- Closes a side opening in a robot's foot and carries the batteries that keep its position memory. They come out with it for service.
- Opening 84 × 96 mm in an iron face; four M4 threads on a 96 × 112 rectangle about its centre; a flat gasket lies between.
- Circuit board 76 × 36 mm, two M3 screws 68 apart, on 5 mm spacers.
- Two cells, Ø26 × 50 mm, 55 g each, in spring clips with one M3 screw each.
- Board and cells must pass through the opening.
- Nothing may stand out on the outside except the four lid screws.
- Dust and splashes outside, IP54.
- Yearly need: 500.

Everything inside must fit within 84 × 96 mm. I put the board across one end, centred 27 mm from the middle, and the cells side by side towards the other end, at ±14.5 mm and centred 20 mm from the middle. That leaves 4 mm between board and cells and 3 mm between the cells.

The lid is a flat plate of S235, laser cut to 108 × 126 mm with 6 mm corners. It overlaps the opening by 12 mm at the sides and 15 mm at top and bottom, which gives the gasket its band.

I make it 4 mm thick so that the four small holes can take M3 threads in the plate itself. Screws that enter by 3.4 mm have almost seven turns of thread and stay below the outside face. Thread locker closes these through threads against water. The corner holes are 4.5 mm for M4.

The part in OpenSCAD (millimetres):

```openscad
// Battery lid.

$fn = 96;

lid = [108, 126];
lid_r = 6;
lid_t = 4;
lid_screws = grid(96, 112);
lid_screw_d = 4.5;  // M4 clearance

board_at = [0, 27];
board_screws = [[-34, 0], [34, 0]];
cell_at = [[-14.5, -20], [14.5, -20]];
fixing_d = 3;

function grid(w, h) = [[w / 2, h / 2], [-w / 2, h / 2], [-w / 2, -h / 2], [w / 2, -h / 2]];

function lid_fixings() = concat([for (p = board_screws) board_at + p], cell_at);

module holes(points, d) {
    for (p = points)
        translate(p) circle(d = d);
}

linear_extrude(lid_t)
    difference() {
        offset(r = lid_r)
            square([lid[0] - 2 * lid_r, lid[1] - 2 * lid_r], center = true);
        holes(lid_screws, lid_screw_d);
        holes(lid_fixings(), fixing_d);
    }
```
